Some users of a table robot want to narrow the swing of its waist. This part is the fixed seat for the optional stops that do so, and has to pass the waist's peak torque of 127 N m into the base. It lies on a flat aluminium step in front of the waist axis. On a 158 mm circle about that axis the step has M5 threads, 9.5 mm deep, at -45°, 0° and 45°, and 4 mm dowel pins at -36° and 36° that stand up 7 mm. The base's neck rises behind it with a radius of 71 mm at its foot, and the shoulder turns 38 mm above the step. The shoulder's dog, which meets the stops, reaches from 60 to 68 mm from the axis, and lies 39 to 49 mm above the step. It is in sight, indoors; the yearly need is 1,500.

The dog pushes a stop about 64 mm from the axis, so the torque becomes 127 / 0.064 = 2.0 kN of shear. Even if a single 4 mm pin took all of it, that would be about 160 MPa, so pins and three M5 screws are enough.

The plate is a piece of a ring, laser-cut from 8 mm S235 and painted. It covers 102°, which leaves 3.5 mm of steel beside the outer counterbores. Its inner radius of 72.5 mm clears the neck by 1.5 mm, and its outer radius is 91 mm. The counterbores are 4 mm deep, so 4 mm stays under the screw heads.

The plate's own screws and pins take five holes, and the 5 mm screw heads stand 1 mm out of their counterbores. Longer screws through a stop's foot and two of these holes would hold only one stop, as a second would need the middle hole too. The plate therefore has four M5 threads for the stops, at -28°, -10°, 10° and 28° on the same circle, with 6.5 mm of steel between them and the nearest holes. Each pair holds one stop, whose foot has 52 mm of room between the screw heads and may cover the pin, which ends 1 mm below the plate's top. A 10 mm foot takes M5 x 16 screws: they reach 6 mm into the plate and end 2 mm above the step, as longer ones could push the plate off it. The threads are plugged while the plate is painted. With the waist at zero the dog lies over -44° to -4°, so a stop's post there suits only a swing that leaves out zero.

Tightened to 6 N m, a stop's two screws clamp with about 6 kN each, and at a friction of 0.15 they hold only 1.8 of the 2.0 kN, so the foot can slip until its holes bear on them. The dog pushes a post midway between its two screws 14 mm nearer to the axis than they stand. With the 25 mm between them that makes 1.5 kN of shear on each, or about 106 MPa, even with no friction. It pushes 36 mm above the plate and so tips the stop with 71 N m; even if one screw took that over the 25 mm, it would be 2.9 kN of pull, about half of what the screw clamps with. On the step the lever is 44 mm and the moment 87 N m; even if only two of the plate's own screws, 60 mm apart, took that, it would be about 1.4 kN of pull, which an M5 screw bears.

Two pins in two tight holes would fight over the scatter of their distance. One hole is therefore reamed to 4 mm and locates the plate; the other is 4.1 mm and only keeps it from turning.

The model, in FreeCAD:

```python
"""Stop plate."""

import math
import FreeCAD as App
import Part
from FreeCAD import Vector


def polar(d, angles):
    return [Vector(d / 2 * math.cos(math.radians(a)), d / 2 * math.sin(math.radians(a)), 0) for a in angles]


CLEAR = {3: 3.4, 4: 4.5, 5: 5.5, 6: 6.6, 8: 9}
SUNK = {3: 6, 4: 7.5, 5: 9.5}
STOP_PLATE, STOP_PLATE_HEIGHT = (72.5, 91, 102), 8  # inner and outer radius, degrees
STOP_HOLES, STOP_DOWELS = polar(158, (-45, 0, 45)), polar(158, (-36, 36))
STOP_THREADS = polar(158, (-28, -10, 10, 28))  # each pair holds the foot of one optional stop
STOP_DOWEL_HOLES = (4, 4.1)  # one pin locates the plate; the other clocks it, and has room for the scatter of their distance


def sector(inner, outer, degrees):
    """A piece of a ring, about +x."""
    angles = (-degrees / 2, 0, degrees / 2)
    a, b, c = polar(2 * inner, angles)
    d, e, f = polar(2 * outer, angles)
    return Part.Face(Part.Wire([
        Part.makeLine(a, d),
        Part.Arc(d, e, f).toShape(),
        Part.makeLine(f, c),
        Part.Arc(c, b, a).toShape(),
    ]))


def holes(spots, d, depth):
    """Cylinders to be cut from the top of the plate."""
    return [Part.makeCylinder(d / 2, depth, spot + Vector(0, 0, STOP_PLATE_HEIGHT - depth)) for spot in spots]


part = sector(*STOP_PLATE).extrude(Vector(0, 0, STOP_PLATE_HEIGHT))

tools = holes(STOP_HOLES, SUNK[5], 4)
tools += holes(STOP_HOLES, CLEAR[5], STOP_PLATE_HEIGHT)
tools += holes(STOP_THREADS, 5, STOP_PLATE_HEIGHT)
for spot, d in zip(STOP_DOWELS, STOP_DOWEL_HOLES):
    tools += holes([spot], d, STOP_PLATE_HEIGHT + 0.5)

for tool in tools:
    part = part.cut(tool)

result = part
Part.show(result)
```
